A toy dinosaur's left thigh needs a coloured armour panel over the upper part of its outer side, which a child can't pry off. Measured (aft, up) in mm from the hip axis, the thigh's curved shell offers 5.6 mm wells at (-40.5, 0) and (13, 41), about 9 mm deep, with 2.9 mm holes in 1.6 mm floors for 2.6 x 8 screws from inside; a 60 mm round light is centred on the axis, and a pad 1.6 mm proud must stay bare above and ahead of the line (-37, 31), (-34.5, 26), (-27.5, 37), (-13, 46.5), (-9.5, 59). At the leg's middle plane the panel meets one from the inner side, which carries half of a crest 3 mm proud of the shell between -4 and 14 aft, above 48 up; we build 50,000 a year.

The panel has to follow a sculpted surface closely and show no screws. It is moulded in yellow ABS, so the colour goes right through and a scratch doesn't show.

Its underside is the thigh's own surface moved out by 0.2 mm, which absorbs mould tolerance without a visible gap. The panel is 1.3 mm thick. Two 5.4 mm posts go down the wells to their floors, and the screws bite 8 - 1.6 = 6.4 mm into 2.05 mm pilots. With the heads inside the leg, there is nothing for a child to undo.

The outline bends round the light and stays more than 4 mm outside its rim, then steps round the raised pad with about 1 mm to spare at the middle plane. Both edges have 1 degree of draft, so that gap opens to about 1.9 mm near the thigh's outer face. At the middle plane the edge runs straight to meet the inner panel. The crest continues there at 3 mm proud and reaches 11 mm outward. All of it draws in one direction, outward from that plane, so the mould needs no slide.

CAD program (CadQuery, mm):

```python
"""Left thigh armour outer.

X runs aft, Y up from the floor, and Z outward from the leg's middle plane, which is the seam. The hip axis lies at X 5, Y 151.
"""

import math
import cadquery as cq

SEAM_DRAFT = 2.5
DRAFT = 0.6  # ribs, bosses and bores
PANEL_GAP, PANEL = 0.2, 1.3  # armour over a shell: air, thickness


def slope(degrees):
    return math.tan(math.radians(degrees))


def around(points):
    return zip([points[-1], *points[:-1]], points, [*points[1:], points[0]])


def moved_in(points, gap):
    """An anticlockwise outline with every side moved inward by gap."""
    out = []
    for before, here, after in around(points):
        a, b = (here - before).normalized(), (after - here).normalized()
        out.append(here + cq.Vector(-a.y - b.y, a.x + b.x, 0) * (gap / (1 + a.dot(b))))
    return out


def eased(points, roundings):
    """Spline poles for an outline: a rounded corner gets one more pole on each side."""
    out = []
    for (before, here, after), r in zip(around(points), roundings):
        if r:
            back, on = before - here, after - here
            out += [here + back * min(r / back.Length, 0.36), here, here + on * min(r / on.Length, 0.36)]
        else:
            out.append(here)
    return out


def ring(poles):
    """The closed cubic spline of these poles, as one Bezier edge per pole."""
    thirds = [(a + (b - a) * (1 / 3), b + (a - b) * (1 / 3)) for _, a, b in around(poles)]
    return [
        cq.Edge.makeBezier([(before[1] + here[0]) * 0.5, *here, (here[1] + after[0]) * 0.5])
        for before, here, after in around(thirds)
    ]


PILOT = 2.05
POST_D = 5.4
PANEL_POST = 9  # length of the posts under armour
FAR = 60  # past the side of any shell
SECTIONS = 12  # steps of the loft over the shoulder

THIGH_RIM = (
    (-19, 86, -7, 108, 7, 0.55), (-2, 88, 1, 108, 6, 0.5), (14, 107, 12, 116, 0, 0.3), (40, 116, 31, 122, 8, 0.3), (51, 150, 42, 150, 0, 0.4),
    (44, 185, 34, 177, 0, 0.4),
    (16, 203, 12, 189, 0, 0.4), (-22, 202, -13, 188, 11, 0.4), (-33, 178, -23, 172, 0, 0.45), (-44, 146, -30, 148, 12, 0.55), (-34, 112, -18, 123, 0, 0.55))
THIGH_WIDTH, THIGH_SHOULDER = 28, 22
THIGH_ARMOUR_SCREWS = [(-35.5, 151), (18, 192)]
THIGH_ARMOUR = [(-54, 143), (-33, 144, 5), (-30, 164, 20), (-19, 181, 20), (3, 187, 24), (22, 183, 20), (35, 172), (56, 178), (40, 212), (-3, 212),
    (-7, 197, 4), (-22, 187, 14), (-30, 175), (-33, 181, 3), (-46, 183)]


def skin(inset=0.0):
    """The solid of the thigh: a drafted wall from the seam, then a shoulder that is lofted in cubic patches to the flat of its side.
    inset moves the surface inward, or outward if negative. An inset above -0.5, other than 0, also runs it a little past the seam."""
    roundings = [c[4] for c in THIGH_RIM]
    lean = [c[5] for c in THIGH_RIM for _ in range(3 if c[4] else 1)]
    rim = eased([cq.Vector(c[0], c[1], 0) for c in THIGH_RIM], roundings)
    flat = moved_in(eased([cq.Vector(c[2], c[3], 0) for c in THIGH_RIM], roundings), inset / 2)
    low, high = THIGH_WIDTH - THIGH_SHOULDER, THIGH_WIDTH - inset
    knee = low + 0.68 * (high - low)

    def wall(z):
        return moved_in(rim, inset + z * slope(SEAM_DRAFT))

    def lifted(poles, z):
        return [cq.Vector(p.x, p.y, z) for p in poles]

    nets = [
        lifted(wall(low), low),
        lifted(wall(knee), knee),
        lifted([p + (q - p) * k for p, q, k in zip(wall(knee), flat, lean)], high - 0.04 * (high - low)),
        lifted(flat, high),
    ]

    def section(v):
        w = ((1 - v) ** 3, 3 * v * (1 - v) ** 2, 3 * v**2 * (1 - v), v**3)
        return ring([a * w[0] + b * w[1] + c * w[2] + d * w[3] for a, b, c, d in zip(*nets)])

    start = -0.5 if inset and inset > -0.5 else 0
    seam = ring(lifted(wall(start), start))
    rings = [section(i / SECTIONS) for i in range(SECTIONS + 1)]
    shoulder = cq.Solid.makeLoft([cq.Wire.assembleEdges(edges) for edges in rings])

    faces = [cq.Face.makeFromWires(cq.Wire.assembleEdges(seam))]
    faces += [cq.Face.makeRuledSurface(a, b) for a, b in zip(seam, rings[0])]
    # each patch gets a surface of its own, so that the patches stay separate faces
    faces += [face.copy() for face in cq.Workplane(obj=shoulder).faces("not <Z").vals()]
    return cq.Solid.makeSolid(cq.Shell.makeShell(faces))


def outline(corners, z=0.0, inset=0.0):
    """A closed wire through anticlockwise corners (x, y) or (x, y, radius)."""
    points = [cq.Vector(c[0], c[1], z) for c in corners]
    runs = []
    for (before, here, after), corner in zip(around(moved_in(points, inset)), corners):
        a, b = (before - here).normalized(), (after - here).normalized()
        if len(corner) < 3:
            runs.append([here])
            continue
        r, half = max(corner[2] + inset * math.copysign(1, a.cross(b).z), 0.2), math.acos(a.dot(b)) / 2
        reach = min(r / math.tan(half), 0.48 * (before - here).Length, 0.48 * (after - here).Length)
        middle = here + (a + b).normalized() * (reach * (1 - math.sin(half)) / math.cos(half))
        runs.append([here + a * reach, middle, here + b * reach])
    edges = []
    for _, run, after in around(runs):
        if len(run) == 3:
            edges.append(cq.Edge.makeThreePointArc(*run))
        edges.append(cq.Edge.makeLine(run[-1], after[0]))
    return cq.Wire.assembleEdges(edges)


def slab(corners, z0, z1, draft):
    """An outline drawn from z0 to z1, narrowing by the draft as it goes."""
    return cq.Solid.makeLoft([outline(corners, z0), outline(corners, z1, (z1 - z0) * slope(draft))], True)


def peg(at, d, z0, z1, draft):
    """A round of diameter d at z0, narrowing by the draft toward z1."""
    return cq.Solid.makeCone(d / 2, d / 2 - (z1 - z0) * slope(draft), z1 - z0, cq.Vector(at[0], at[1], z0))


def height(solid, at):
    """How far from the seam the skin lies at a place."""
    ray = cq.Edge.makeLine(cq.Vector(at[0], at[1], 1), cq.Vector(at[0], at[1], FAR))
    return max(v.Z for v in ray.intersect(solid).Vertices())


def post(at, tip):
    """A boss that grows from its tip toward the wall."""
    return peg(at, POST_D, tip, FAR, -DRAFT)


def pilot(at, tip, floor):
    """The cored hole in a post."""
    return peg(at, PILOT, tip - 0.2, floor, DRAFT)


def thigh_armour():
    """A panel that lies on the thigh, within an outline, with posts for screws."""
    thigh = skin()
    # where each post ends, in its well in the shell
    seats = [(at, round(height(thigh, at) - PANEL_POST)) for at in THIGH_ARMOUR_SCREWS]

    under = cq.Workplane(obj=skin(-PANEL_GAP))
    for at, z in seats:
        under = under.cut(post(at, z))

    crest = (
        cq.Workplane("XY", origin=(10, 205.5, -1))
        .rect(18, 13)
        .extrude(12, taper=6)
        .intersect(cq.Workplane(obj=skin(-3)))
    )

    panel = (
        cq.Workplane(obj=skin(-PANEL_GAP - PANEL))
        .intersect(cq.Workplane(obj=slab(THIGH_ARMOUR, -1, FAR, 1)))
        .union(crest)
        .cut(under)
    )
    for at, z in seats:
        panel = panel.cut(pilot(at, z, z + PANEL_POST - 1))
    return panel


result = thigh_armour()
```
